This former holds a transformer's two mains windings, one over the other, 430 turns each, 0.434 mm over enamel. Datum: centre of the core window's floor, z up, front at −y.

The core's centre leg, 28.6 × 33.5 mm, passes through. The outer legs start at x ±28.6, and the window closes at z 42.9.

Once wound, it drops into the 24 V moulding. That has a well reaching x ±21.1 and y ±29.3, floor z 1.2 with a 0.65 mm radius round it, rim z 41.2. Its front block starts at y −30, deck z 51.2, with a 9 mm wide recess down to z 49 and out to y −34.5.

Four terminals sit behind at y 34.2, pitch 15.4, plate undersides z 51.7. Plates are 6.4 mm wide with 4.5 mm collars. Their legs clinch 2.5 mm below the plates. Each takes 1 N·m, 150 N down and 50 N tugs. Their solder tails hang at y 39, down to z 44.7, and take the windings' ends. Links for 120 or 240 V join neighbouring terminals; a link's two forks are 6.4 mm wide with 9 mm between them.

105 °C, 3,750 V, 50,000 a year.

Heat, voltage and screw loads point to flame-retardant PA6-GF30, injection moulded. The bore is 29.0 × 33.9 mm at mid-height and opens 0.5° both ways. The tube's side walls are 1.3 mm there and thin to about 1 mm toward the ends with the draft.

Between flanges there is 38.4 mm, enough for 86 turns a layer, so each winding takes five layers. The lower flange follows the finished coil at x ±20.9 and slips into the well with 0.2 mm to spare at each side. A square lower edge would clear the radius round the well's floor by only 0.01 mm, and moulding scatter could then hold the former up off the rim. A 0.4 mm chamfer on that edge keeps the 0.2 mm there too. The upper flange is 56.6 mm wide and rests on the well's rim. It carries the surface path between the windings out to its edge.

Behind stands a hollow block with a 3 mm deck. Seats 0.5 mm deep and closed holes hold the terminals against torque and pull. A centre rib and two webs carry the push down, and four open slots let the wires up.

In front, two hollow pads lap over the neighbour's deck and cover the seam. An 8.6 mm key between them enters the recess. Slides from front and rear form these hollows. Two more, from the sides, core out the pads that screen the rear terminals.

The model, in CadQuery:

```python
"""Bobbin."""

from math import radians, tan
import cadquery as cq

TONGUE = 28.6
STACK = 33.5
LEG = TONGUE / 2
WINDOW_H = 3 * LEG
BOBBIN_H = WINDOW_H - 0.3
DRAFT = 0.5
SLOPE = tan(radians(DRAFT))
WALL, ROOT_R, TUBE_CROWN, PLAY = 1.3, 0.65, 0.3, 0.2
BORE_W, BORE_D, BORE_R, BORE_LEAD = TONGUE + 2 * PLAY, STACK + 2 * PLAY, 0.4, 0.4  # EI bobbin bore, 0.3 to 1 over tongue and stack
FLANGE_W = 56.6
FLANGE_D = 80
FLANGE_T = 1.4
PRIMARY_TOP = BOBBIN_H - FLANGE_T
FOOT_Z = FLANGE_T
FOOT_LEAD = 0.4  # clears the radius round the well's floor
PRIMARY_BUILD = 2.4
TAPE_T = 0.15  # three turns of film
END_BOW = 1.3  # the layers build up more at the coil's ends, where turns cross and each primary's finish comes back up
OUTER_PRIMARY_AT = PRIMARY_BUILD + TAPE_T
BARRIER_AT = OUTER_PRIMARY_AT + PRIMARY_BUILD
# side, shoulder, crown, radius, low, high
INNER_TUBE = (BORE_W / 2 + WALL, BORE_D / 2 + WALL, BORE_D / 2 + WALL + TUBE_CROWN, BORE_R + WALL, 2 * FLANGE_T, PRIMARY_TOP)
BLOCK_W, BLOCK_BACK, BLOCK_R = 65, 17.5, 2.5
FRONT_DECK = 51.2
REAR_EDGE = 40
REAR_DECK = 52.2
DECK_T = 3
SEAM_Y, BACK_WALL, SLOT_WALL = 30, 1.4, 1.8
PAD_W, PAD_Z, PAD_FRONT, PAD_BACK, PAD_ROLL, PAD_CORNER = 66, 53, 34.3, 25, 8, 9
REAR_PAD_Z, REAR_PAD_EDGE = 54.5, 28.5
SIDE_ROOM_W, SIDE_ROOM_H = 8, 4.8
LIP_Z, KEY_W, KEY_Z = FRONT_DECK + PLAY, 8.6, 49.2
GROOVE_W, FRONT_GROOVE, REAR_GROOVE = 6.2, (50.2, 1.5), (50.5, 3)  # each groove's floor and corner radius
HOLLOW_X = 30
RIB_W = 3.6
FLOOR_T = 2.1
WEB_X, WEB_INSET, WEB_T = 17.5, 6, 1.5
LUG_W, LUG_L, LUG_H = 1.2, 2, 2
NOTCH_W, NOTCH_MOUTH, NOTCH_ROOT, NOTCH_D = 5.4, 5.6, 4.1, 3.3
PITCH, SCREW_INSET, SEAT_DEPTH = 15.4, 5.8, 0.5
POLE_XS = [(k - 1.5) * PITCH for k in range(4)]
STRIP_T, BEND_R, BEND_Y = 1, 0.8, 3.5
PLATE_W = 6.4
THREAD_D = 3.5
# net, winding, terminal, end, colour, length, way
PRIMARY_LEADS = [
    ("H1", "Inner primary-1", 5, "Primary end-1", "black", 25, [(-12, 19.9), (-15.5, 28), (-15.5, 34.4)]),
    ("H3", "Outer primary-1", 6, "Primary end-2", "brown", 20, [(-3.5, 22.3), (-3, 28), (-3, 36.8)]),
    ("H2", "Inner primary-1", 7, "Primary end-3", "white", 21, [(3.5, 21.1), (3, 28), (3, 36.8)]),
    ("H4", "Outer primary-1", 8, "Primary end-4", "orange", 21, [(12, 23.9), (15.5, 28), (15.5, 34.4)])]
LEAD_SLOT, LEAD_Z = 2.4, 45
REAR_SLOTS = [(-way[0][0], LEAD_SLOT) for *_, way in PRIMARY_LEADS]


def mirrored(half):
    """A whole outline from its right half."""
    return half + [(-x, y) for x, y in reversed(half)]


def tube_outline(tube, build=0):
    """The plan of a winding tube, or of its coil once that has grown by this much in the core's window."""
    side, shoulder, crown, radius = tube[:4]
    side, shoulder, crown = side + build, shoulder + build, crown + END_BOW * build
    x = side - SLOPE * shoulder
    outline = (
        cq.Workplane()
        .moveTo(side, 0)
        .lineTo(x, shoulder)
        .threePointArc((0, crown), (-x, shoulder))
        .lineTo(-side, 0)
        .lineTo(-x, -shoulder)
        .threePointArc((0, -crown), (x, -shoulder))
        .close()
    )
    return cq.Sketch().face(outline.val()).vertices("<Y or >Y").fillet(radius + build)


def winding_room(tube):
    """The room round a tube, which opens from the middle toward front and rear and meets its flanges in a radius."""
    side, low, high = tube[0], tube[4], tube[5]
    fall = SLOPE * FLANGE_D
    core = cq.Workplane().placeSketch(tube_outline(tube)).extrude(BOBBIN_H)
    roots = cq.selectors.BoxSelector((-side, -FLANGE_D / 2, 0), (side, -WALL, BOBBIN_H))
    return (
        cq.Workplane("YZ", origin=(-BLOCK_W, 0, 0))
        .polyline([(0, low), (-FLANGE_D, low - fall), (-FLANGE_D, high + fall), (0, high)])
        .close()
        .extrude(2 * BLOCK_W)
        .cut(core)
        .edges("not |Z")
        .edges(roots)
        .fillet(ROOT_R)
        .mirror("XZ", union=True)
    )


def grooved_block(back, edge, low, top, groove, width=BLOCK_W):
    """A solid block on an upper flange, facing -y."""
    floor, radius = groove
    plan = cq.Sketch().rect(width, edge - back).vertices("<Y").fillet(BLOCK_R)
    channel = (
        cq.Workplane("XZ", origin=(0, 0, floor + GROOVE_W))
        .rect(GROOVE_W, 2 * GROOVE_W)
        .extrude(edge)
        .edges("|Y")
        .fillet(radius)
    )
    return (
        cq.Workplane(origin=(0, -(back + edge) / 2, low))
        .placeSketch(plan)
        .extrude(top - low, taper=DRAFT)
        .cut(channel)
    )


def hollows(inner, outer, back, edge, floor, roof, webbed=False):
    """A left and a right room in a block, open toward -y and rounded in their corners."""
    middle = (inner + outer) / 2
    rooms = (
        cq.Workplane("XZ", origin=(0, -edge, (floor + roof) / 2))
        .pushPoints([(-middle, 0), (middle, 0)])
        .rect(outer - inner, roof - floor)
        .extrude(back - edge, taper=DRAFT)
    )
    if webbed:
        # Two webs carry the screwdriver's push from the deck down to the coil; their noses are round for the leads that pass them
        webs = (
            cq.Workplane(origin=(WEB_X, WEB_INSET - edge, 0))
            .polyline(mirrored([(WEB_T / 2, 0), (WEB_T / 2 + SLOPE * edge, edge)]))
            .close()
            .extrude(roof)
            .edges("|Z and <Y")
            .fillet(ROOT_R)
            .mirror("YZ", union=True)
        )
        rooms = rooms.cut(webs)
    return rooms.edges().filter(lambda e: e.Center().y > PLAY - edge).fillet(ROOT_R)


def terminal_block(back, edge, low, deck, groove, slots, notched):
    """A hollow block with four seats in its deck and lead slots in its floor."""
    rooms = hollows(RIB_W / 2, HOLLOW_X, back + SLOT_WALL, edge, low + FLOOR_T, deck - DECK_T, webbed=True)
    poles = [(x, 0) for x in POLE_XS]
    inward = (True, False)
    depth = deck - LEAD_Z
    # Seats
    seats = (
        cq.Workplane(origin=(0, -edge, deck - SEAT_DEPTH))
        .pushPoints(poles)
        .rect(PLATE_W + PLAY, SCREW_INSET + BEND_Y, centered=inward)
        .extrude(SEAT_DEPTH)
    )
    # Notches for the tails and their wires
    tails = (
        cq.Workplane(origin=(0, -edge, LEAD_Z))
        .pushPoints(poles)
        .rect(NOTCH_W, SCREW_INSET - BEND_Y, centered=inward)
        .extrude(depth)
    )
    block = grooved_block(back, edge, low, deck, groove).cut(rooms).cut(seats).cut(tails)
    for x in notched:
        notch = (
            cq.Workplane(origin=(x, -edge, LEAD_Z))
            .polyline([(-NOTCH_W / 2, 0), (-NOTCH_W / 2, NOTCH_D), (-NOTCH_ROOT, NOTCH_D), (-NOTCH_MOUTH, 0)])
            .close()
            .extrude(depth)
        )
        block = block.cut(notch)
    # Closed holes for each terminal's collar and leg take the wire's pull and the screwdriver's torque
    collars = (
        cq.Workplane(origin=(0, SCREW_INSET - edge, LEAD_Z))
        .pushPoints(poles)
        .circle((THREAD_D + STRIP_T + PLAY) / 2)
        .extrude(depth)
    )
    legs = (
        cq.Workplane(origin=(0, SCREW_INSET + BEND_Y - edge, LEAD_Z))
        .pushPoints(poles)
        .rect(PLATE_W + PLAY, BEND_R + STRIP_T + PLAY, centered=inward)
        .extrude(depth)
    )
    block = block.cut(collars).cut(legs)
    # Lead slots, in to the tube
    reach = edge - back - SLOT_WALL
    for x, width in slots:
        slot = (
            cq.Workplane(origin=(x, -edge, low))
            .polyline(mirrored([(width / 2, 0), (width / 2 - SLOPE * reach, reach)]))
            .close()
            .extrude(LEAD_Z - low)
        )
        block = block.cut(slot)
    return block


def roll_off(inset):
    """What lies above the front pads' rounded back, or above its inside."""
    corner = (
        cq.Sketch()
        .push([(PAD_ROLL / 2, PAD_ROLL / 2)])
        .rect(PAD_ROLL, PAD_ROLL)
        .reset()
        .circle(PAD_ROLL - inset, mode="s")
    )
    return (
        cq.Workplane("YZ", origin=(-BLOCK_W, -PAD_BACK, PAD_Z - PAD_ROLL))
        .placeSketch(corner)
        .extrude(2 * BLOCK_W)
    )


def pad_rooms():
    floor, back = PRIMARY_TOP + FLOOR_T, BLOCK_BACK + BACK_WALL
    low_cells = hollows(RIB_W / 2, HOLLOW_X, back, PAD_FRONT, floor, FRONT_DECK - DECK_T)
    high_cells = hollows(KEY_W / 2, HOLLOW_X, back, PAD_FRONT, floor, LIP_Z)
    plan = (
        cq.Workplane(origin=(0, PLAY - back - PAD_FRONT / 2, 0))
        .rect(PAD_W - 2 * BACK_WALL, PAD_FRONT)
        .extrude(PAD_Z)
        .edges("|Z")
        .fillet(PAD_CORNER)
    )
    return low_cells.union(high_cells).cut(roll_off(BACK_WALL)).intersect(plan)


def pads():
    """The inner bobbin's front: two pads whose top and outer corners roll off toward the core."""
    block = (
        grooved_block(BLOCK_BACK, PAD_FRONT, PRIMARY_TOP, PAD_Z, FRONT_GROOVE, PAD_W)
        .faces(">Y")
        .edges("<X or >X")
        .fillet(PAD_CORNER)
        .cut(roll_off(0))
        .cut(pad_rooms())
    )
    # Their lips lap over the front block, and the groove's floor keys into it
    seam = PLAY - SEAM_Y
    lap = PAD_FRONT + seam
    fall = SLOPE * lap
    key = (
        cq.Workplane("XZ", origin=(0, seam, KEY_Z - fall + KEY_W / 2))
        .rect(KEY_W + 2 * fall, KEY_W)
        .extrude(lap, taper=DRAFT)
    )
    step = (
        cq.Workplane("YZ", origin=(-BLOCK_W, 0, 0))
        .polyline([(-PAD_FRONT, 0), (-PAD_FRONT, LIP_Z), (seam, LIP_Z - fall), (seam, 0)])
        .close()
        .extrude(2 * BLOCK_W)
        .cut(key)
    )
    return block.cut(step)


def side_rooms():  # they core the rear pads out from both sides
    mouth = cq.Sketch().rect(SIDE_ROOM_W, SIDE_ROOM_H).vertices(">Y").fillet(ROOT_R)
    centre = (BLOCK_W / 2, BLOCK_BACK + BACK_WALL + SIDE_ROOM_W / 2, REAR_PAD_Z - BACK_WALL - SIDE_ROOM_H / 2)
    return (
        cq.Workplane("YZ", origin=centre)
        .placeSketch(mouth)
        .extrude(BACK_WALL + (GROOVE_W - BLOCK_W) / 2, taper=DRAFT)
        .mirror("YZ", union=True)
    )


def rear_block():
    """Before it is turned to the rear; two pads screen its terminals from the core, and a lug stands on each side of the groove."""
    body = terminal_block(BLOCK_BACK, REAR_EDGE, PRIMARY_TOP, REAR_DECK, REAR_GROOVE, REAR_SLOTS, POLE_XS[:2] + POLE_XS[3:])
    below = cq.Workplane().box(2 * BLOCK_W, 2 * REAR_EDGE, REAR_DECK, centered=(True, True, False))
    screen = grooved_block(BLOCK_BACK, REAR_PAD_EDGE, PRIMARY_TOP, REAR_PAD_Z, REAR_GROOVE).cut(below)
    lug_x = (GROOVE_W + LUG_W) / 2
    lugs = (
        cq.Workplane(origin=(0, PLAY + LUG_L / 2 - REAR_EDGE, REAR_DECK))
        .pushPoints([(-lug_x, 0), (lug_x, 0)])
        .rect(LUG_W, LUG_L)
        .extrude(LUG_H, taper=DRAFT)
    )
    return body.union(screen).union(lugs)


foot = tube_outline(INNER_TUBE, BARRIER_AT + TAPE_T)
rear_half = cq.Workplane(origin=(0, FLANGE_D / 2, 0)).box(FLANGE_W, FLANGE_D, 2 * BOBBIN_H)
flange = (
    cq.Workplane(origin=(0, 0, PRIMARY_TOP))
    .rect(FLANGE_W, 2 * (BLOCK_BACK + WALL))
    .extrude(FLANGE_T)
)
# Bore for the core's tongue, with a lead-in
bore = (
    cq.Workplane(origin=(0, 0, BOBBIN_H / 2))
    .placeSketch(cq.Sketch().rect(BORE_W, BORE_D).vertices().fillet(BORE_R))
    .extrude(BOBBIN_H / 2, taper=-DRAFT)
    .mirror("XY", (0, 0, BOBBIN_H / 2), union=True)
)
bobbin = (
    cq.Workplane(origin=(0, 0, FOOT_Z))
    .placeSketch(foot)
    .extrude(PRIMARY_TOP - FOOT_Z)
    # The lower flange's edge is chamfered in front, then mirrored to the rear
    .cut(rear_half)
    .faces("<Z")
    .edges("not |X")
    .chamfer(FOOT_LEAD)
    .mirror("XZ", union=True)
    .union(flange)
    .union(pads())
    .union(rear_block().rotate((0, 0, 0), (0, 0, 1), 180))
    .cut(winding_room(INNER_TUBE))
    .cut(side_rooms())
    .cut(bore)
)
bore_mouth = bobbin.faces("<Z").val().innerWires()[0]
bobbin = bobbin.newObject(bore_mouth.Edges()).chamfer(BORE_LEAD)

result = bobbin
```
